An alumina tile, 73 x 27 x 0.38 mm, insulates a transistor circuit from an earthed copper baseplate. Alumina itself does not take solder, so its underside needs a metal face.

- The face must join the tile over its whole area and be soldered to the baseplate below.
- The tile's top carries 0.3 mm copper tracks within a 71 x 25 mm area, with 1 mm gaps between them.
- 380 W passes through, mostly below two chips of 11 x 9 mm.
- The tile must stay flat when it cools from joining.
- The assembly is covered in silicone gel and tested at 2.5 kV AC from tracks to baseplate. At least 1 mm of tile must stay bare along every edge.
- Quantity: 200,000 a year.

The tile bends if copper pulls on one face only. I therefore match the top: 0.3 mm copper over the same 71 x 25 mm area. The tracks' gaps make the balance close rather than exact.

That size leaves 1 mm of bare alumina on all four sides. The path from a track round the tile's edge to this foil is then 1 + 0.38 + 1 = 2.4 mm, all of it under gel.

The foil is blanked from strip and brazed on in a furnace. Oxygen-free copper conducts well and does not turn brittle in a reducing furnace gas, as ordinary copper can. The corners have a 0.5 mm radius, which avoids a sharp point in the electric field and suits the blanking punch. It has no holes, so heat can cross everywhere.

The model, in build123d:

```python
"""Back foil."""

from functools import cache
from build123d import *

TILE_L = 73
TILE_W = 27
FOIL_T = 0.3
MARGIN = 1
TRACK_R = 0.5
FOIL_L, FOIL_W = TILE_L - 2 * MARGIN, TILE_W - 2 * MARGIN


def rounded_outline(corners):
    with BuildSketch() as outline:
        Polygon([corner[:2] for corner in corners], align=None)
        for x, y, radius in corners:
            if radius:
                fillet(outline.vertices().sort_by_distance((x, y, 0))[0], radius)
    return outline.sketch


def strip_outline(length, width):
    return [(x * length / 2, y * width / 2, TRACK_R) for x, y in ((-1, -1), (1, -1), (1, 1), (-1, 1))]


def foil(corners):
    with BuildPart() as copper:
        with BuildSketch():
            add(rounded_outline(corners))
        extrude(amount=FOIL_T)
    return copper.part


@cache
def make_back_foil():
    return foil(strip_outline(FOIL_L, FOIL_W))


result = make_back_foil()
```
